A bracket hangs on each side of the robot's gearbox and carries a tail arm. Measure from the wheel axle, and outward from the gearbox's side wall.

Two pins hold it to the wall, 17.3 mm in front of and behind the axle and 5.7 mm below it. Each has a 4.25 mm shank and a 5 mm head that starts 4.5 mm from the wall. The tail arm is 7 mm thick, with its inner face 3 mm from the wall. It is pinned 17.3 mm behind and 23 mm below the axle, through a 3.5 mm hole. Its two jaws need a square corner to close on, 13.7 mm behind and 20.2 mm below the axle, so that it can't swing.

A toothed disc, 15.9 mm in radius, turns round the axle 6.6 mm from the wall. The tail wheel pushes up with about 0.15 N, 42 mm behind the arm's pin. One shape must fit both sides: 400,000 a year.

The left bracket has its tail at one end and the right at the other, so I make the piece symmetrical about the axle. One ABS moulding then fits both sides.

It is 6 mm thick, which leaves 0.6 mm to the turning disc. Two forks rise to the wall pins. Each has a 4.3 mm seat, open upward through a 2.6 mm throat, and a recess for the pin's head.

At both lower ends the outer half of the thickness is cut away in a step. This gives the arm its seat 3 mm from the wall, and leaves the square corner for its jaws. The arm's moment, 0.15 x 42 = 6.3 N mm, goes into that corner and not into friction at the pin.

The full-thickness part is cored from the hidden inner face, leaving 1.4 mm outside. More 3.5 mm holes, 5.7 mm apart, give the child places to build on. The mould parts at the floor of the steps, so no slide is needed.

The model, in CadQuery:

```python
"""Bracket, as it hangs on the robot's left. X (u) runs rearward and Y (h) upward from the wheel axle;
Z = 0 lies on the gearbox's side wall, and Z points outward."""

from math import radians, tan
import cadquery as cq

hole_d = 3.5
slip = 0.05  # play of what is only located
hole_pitch = 5.7
boss_d = 6
lead_in = 0.4
play = 0.2  # running clearance
draft_angle, deep_draft = 1, 0.6
thin_wall = 1.2
post_u = 17.3
post_h = -5.7
head_d = 5
bracket_u, bracket_bottom, bracket_top, bracket_thickness = 21, -27, -12, 6
fork_top, fork_in, fork_throat, fork_hole_d, fork_head = -2, 13.3, 2.6, 4.3, 1.5
bracket_row_h = -23
bracket_face, fork_core = 1.4, (-10.8, 4)  # wall over its coring; middle and height of the core under each fork
bracket_steps = [(13.7, -14.3), (8, -20.2)]  # inner upper corners of the stepped recess


def both_ways(points):
    """The points and their mirror images across the Y axis."""
    return [(side * x, y) for x, y in points for side in (1, -1)]


def drafted_block(low, high, z, amount):
    """A block on the level z between two corners, its sides leaning in by the mould's draft."""
    (x0, y0), (x1, y1) = low, high
    return (
        cq.Workplane("XY", origin=((x0 + x1) / 2, (y0 + y1) / 2, z))
        .rect(x1 - x0, y1 - y0)
        .extrude(amount, taper=draft_angle)
    )


def turned(outline):
    """A solid of revolution about Z through the (radius, z) corners."""
    return cq.Workplane("XZ").polyline(outline).close().revolve(360, (0, 0, 0), (0, 1, 0))


def placed(tool, points):
    """Copies of the tool at the points."""
    return cq.Workplane("XY").pushPoints(points).eachpoint(lambda loc: tool.val().moved(loc))


def peg_holes(points, mouth, end, d=hole_d, through=True, lead=lead_in):
    """Holes along Z, with a lead-in at the mouth and, if they go through, at the other end."""
    r, step = d / 2, lead if end > mouth else -lead
    far = [(r, end - step), (r + lead, end)] if through else [(r, end)]
    return placed(turned([(0, mouth), (r + lead, mouth), (r, mouth + step), *far, (0, end)]), points)


def taper(d, root, tip):
    """A drafted pin on the Z axis, of diameter d at its root."""
    return turned([(0, root), (d / 2, root), (d / 2 - abs(tip - root) * tan(radians(deep_draft)), tip), (0, tip)])


def plate_outline(z, inset):
    """The plate's rounded outline on the level z, drawn in by the inset."""
    u, bottom, top = bracket_u - inset, bracket_bottom + inset, fork_top - inset
    inner, floor = fork_in + inset, bracket_top - inset
    r, throat_r = 1 - inset, 1 + inset
    return (
        cq.Workplane("XY", origin=(0, 0, z))
        .moveTo(r - u, bottom)
        .lineTo(u - r, bottom)
        .tangentArcPoint((u, bottom + r), relative=False)
        .lineTo(u, top - r)
        .tangentArcPoint((u - r, top), relative=False)
        .lineTo(inner + r, top)
        .tangentArcPoint((inner, top - r), relative=False)
        .lineTo(inner, floor + throat_r)
        .tangentArcPoint((inner - throat_r, floor), relative=False)
        .lineTo(throat_r - inner, floor)
        .tangentArcPoint((-inner, floor + throat_r), relative=False)
        .lineTo(-inner, top - r)
        .tangentArcPoint((-inner - r, top), relative=False)
        .lineTo(r - u, top)
        .tangentArcPoint((-u, top - r), relative=False)
        .lineTo(-u, bottom + r)
        .tangentArcPoint((r - u, bottom), relative=False)
        .close()
        .val()
    )


posts = both_ways([(post_u, post_h)])
bracket_holes = both_ways([(post_u, bracket_row_h), (post_u, bracket_row_h + hole_pitch), (post_u - hole_pitch, bracket_row_h)])
bracket_middle_holes = [(0, bracket_row_h), (0, bracket_row_h + hole_pitch)]

half = bracket_thickness / 2
lean = half * tan(radians(draft_angle))  # how far the draft moves a side over half the thickness
(step_u, step_h), (low_u, low_h) = bracket_steps

# the plate is widest at mid-thickness, and its fork slots are narrowest there
slots = drafted_block(
    (post_u - fork_throat / 2 - lean, post_h - lean),
    (post_u + fork_throat / 2 + lean, post_h + hole_pitch),
    0,
    half,
).mirror("YZ", union=True)
inner_half = cq.Workplane(
    obj=cq.Solid.makeLoft([plate_outline(0, lean), plate_outline(half, 0)], True)
).cut(slots)

# stepped recess in the outer half
recess = (
    drafted_block((low_u - lean, bracket_bottom - 1), (bracket_u + 1, low_h + lean), bracket_thickness, -half)
    .union(drafted_block((step_u - lean, bracket_bottom - 1), (bracket_u + 1, step_h + lean), bracket_thickness, -half))
    .mirror("YZ", union=True)
)
outer_half = inner_half.mirror("XY", (0, 0, half)).cut(recess)
bracket = inner_half.union(outer_half)

# coring from the inner face
side, bottom, knee, top = boss_d / 2 + 0.2, bracket_bottom + thin_wall, bracket_row_h + boss_d, bracket_top - thin_wall
core_depth = bracket_thickness - bracket_face
coring = (
    drafted_block((side, bottom), (low_u - thin_wall, top), 0, core_depth)
    .union(drafted_block((side, knee), (step_u - thin_wall, top), 0, core_depth))
    .mirror("YZ", union=True)
)
fork_coring = (
    cq.Workplane("XY", origin=(post_u, fork_core[0], 0))
    .placeSketch(cq.Sketch().rect(bracket_u - fork_in - 2 * thin_wall, fork_core[1]).vertices().fillet(0.5))
    .extrude(core_depth, taper=draft_angle)
    .mirror("YZ", union=True)
)
bracket = bracket.cut(coring).cut(fork_coring)

bracket = (
    bracket.cut(peg_holes(bracket_holes, 0, half, lead=0.3))
    .cut(peg_holes(bracket_middle_holes, 0, bracket_thickness, lead=0.3))
    .cut(peg_holes(posts, bracket_thickness - fork_head, 0, fork_hole_d, through=False, lead=0.1))
    .cut(placed(taper(head_d + play + slip, bracket_thickness, bracket_thickness - fork_head), posts))
)

result = bracket
```
